- Closes a switchgear compartment against spray, to IP44, and opens only with a key or tool.
- y from the chassis front, z from the path, x outward from the machine's middle.
- The wall's outer face is at x 155, with a doorway from y 705 to 1415 and z 800 to 1268.
- A foam strip 10 wide and 3 thick runs round the doorway and must be squeezed to 2.
- Available area on the wall: y 650 to 1440 and z 760 to 1325. Another door begins at y 1442.
- Hooks behind the doorway's lower and rear edges can hold those two sides.
- It needs an M5 earth connection near y 760, z 900.
- Opened for service only, by one person.
- 40 a year.

Even pressure on the foam is what keeps water out, so the leaf must stay flat between its fixings. I use 1.2 mm 304, laser-cut and folded, 778 × 537 mm. It overlaps the doorway by at least 23 mm on every side, which covers the foam.

Top, bottom and front edges are folded 10 mm outward. Inward they would strike the wall, which is only 2 mm away. The folds stop short of the front corners, so no corner needs welding.

The hooks hold the lower and rear sides, which leaves two to fasten. Three 5.5 mm holes along the front edge and four along the top take M5 socket screws, so it opens only with a key. The rear edge stays flat and ends 4 mm from the next door.

Two screws along the top, at y 740 and 980, wouldn't keep its foam squeezed: from the second, the top edge would run 458 mm to the rear edge with no fixing. Even soft foam, squeezed by a third, pushes with about 0.3 N/mm. That would bow the folded edge (I about 300 mm⁴) by 5 × 0.3 × 458⁴ / (384 × 193,000 × 300) = 3 mm, and the squeeze is only 1 mm. So the top edge has two more, at y 1200 and 1415. The widest gap is then 240 mm, where the bow is 0.22 mm. I ask the wall's designer for two more M5 nuts to match, at z 1290.

Foam alone wouldn't stop the screws at 2 mm. So each of the seven has a stainless spacer 2 mm thick and 10 mm across, with a 5.5 mm bore, glued to the leaf's inner face round its hole. The screw tightens against that. The spacers are pieces of their own, so the model of the leaf leaves them out.

An eighth 5.5 mm hole, at y 760 and z 900, takes the earth screw. It lies inside the ring of foam, so the screw has a bonded seal under its head, on the outside; the earth terminal sits on bare metal inside. The seal is a steel ring with rubber only at its inner edge, so the earth joint isn't clamped through rubber.

The model, in build123d:

```python
"""Door."""

from build123d import *

RIGHT = (1, 0, 0)
BACK = (0, 1, 0)
UP = (0, 0, 1)
CLEAR = {3: 3.4, 4: 4.5, 5: 5.5, 6: 6.6, 8: 9, 10: 11}  # clearance holes, ISO 273 medium
DOOR_T = 1.2
UPPER_HALF = 155
DOOR_Z = (775, 1312)
DOOR_Y = (660, 1438)
DOOR_EDGE_SCREWS, DOOR_FOLD = [(676, z) for z in (860, 1040, 1220)], 10  # they hold the front edge on its seal
DOOR_SCREWS, DOOR_EARTH = DOOR_EDGE_SCREWS + [(y, 1290) for y in (740, 980, 1200, 1415, 1630)], (760, 900)
DOOR_GAP = 2  # kept by spacers that are glued round the screw holes


def facing(point, way=UP, turn=0):
    """A place whose own z points along way."""
    return Location(Plane(point, x_dir=BACK if way[0] else RIGHT, z_dir=way)) * Rot(0, 0, turn)


def front_plane(y):
    """Sketches on it have x and z, and are extruded toward the front."""
    return Plane.XZ.offset(-y)


def level(z):
    return Plane.XY.offset(z)


def drill(d, depth, way, points):
    """Holes that start at the points and run along way, in the open part."""
    with Locations(*[facing(p, way) for p in points]):
        Cylinder(d / 2, depth, align=(Align.CENTER, Align.CENTER, Align.MIN), mode=Mode.SUBTRACT)


def outline(*corners):
    """A polygon; a third number rounds that corner."""
    with BuildSketch() as shape:
        Polygon(*[c[:2] for c in corners], align=None)
        for c in corners:
            if len(c) == 3:
                fillet(shape.vertices().sort_by_distance((c[0], c[1], 0))[0], c[2])
    return shape.sketch


def folded(t, *points):
    """The section of a sheet that lies to the left of the line through the points, bent at a radius of one thickness."""
    line = [Vector(p) for p in points]
    ways = [(b - a).normalized() for a, b in zip(line, line[1:])]
    lefts = [Vector(-w.Y, w.X) for w in ways]
    far = [p + (a + b) * (t / (1 + a.dot(b))) for p, a, b in zip(line, [lefts[0], *lefts], [*lefts, lefts[-1]])]
    turns = [a.cross(b).Z > 0 for a, b in zip(ways, ways[1:])]
    near = [(p.X, p.Y, 2 * t if left else t) for p, left in zip(line[1:], turns)]
    back = [(p.X, p.Y, t if left else 2 * t) for p, left in zip(far[1:], turns)]
    return outline(points[0], *near, points[-1], (far[-1].X, far[-1].Y), *back[::-1], (far[0].X, far[0].Y))


DOOR_X = UPPER_HALF + DOOR_GAP


def door_leaf(front, back, holes):
    x = DOOR_X
    with BuildPart() as door:
        with BuildSketch(front_plane(back)):
            add(folded(DOOR_T, (x + DOOR_FOLD, DOOR_Z[1]), (x, DOOR_Z[1]), (x, DOOR_Z[0]), (x + DOOR_FOLD, DOOR_Z[0])))
        extrude(amount=back - front)
        drill(CLEAR[5], DOOR_T, RIGHT, [(x, y, z) for y, z in holes])
    return door.part


(front, back), (low, top), relief = DOOR_Y, DOOR_Z, 3 * DOOR_T
with BuildPart() as door:
    add(door_leaf(front + relief, back, [*DOOR_SCREWS[:-1], DOOR_EARTH]))
    with BuildSketch(level(low + relief)):  # the front edge is folded too
        add(folded(DOOR_T, (DOOR_X, front + relief), (DOOR_X, front), (DOOR_X + DOOR_FOLD, front)))
    extrude(amount=top - low - 2 * relief)

result = door.part
```
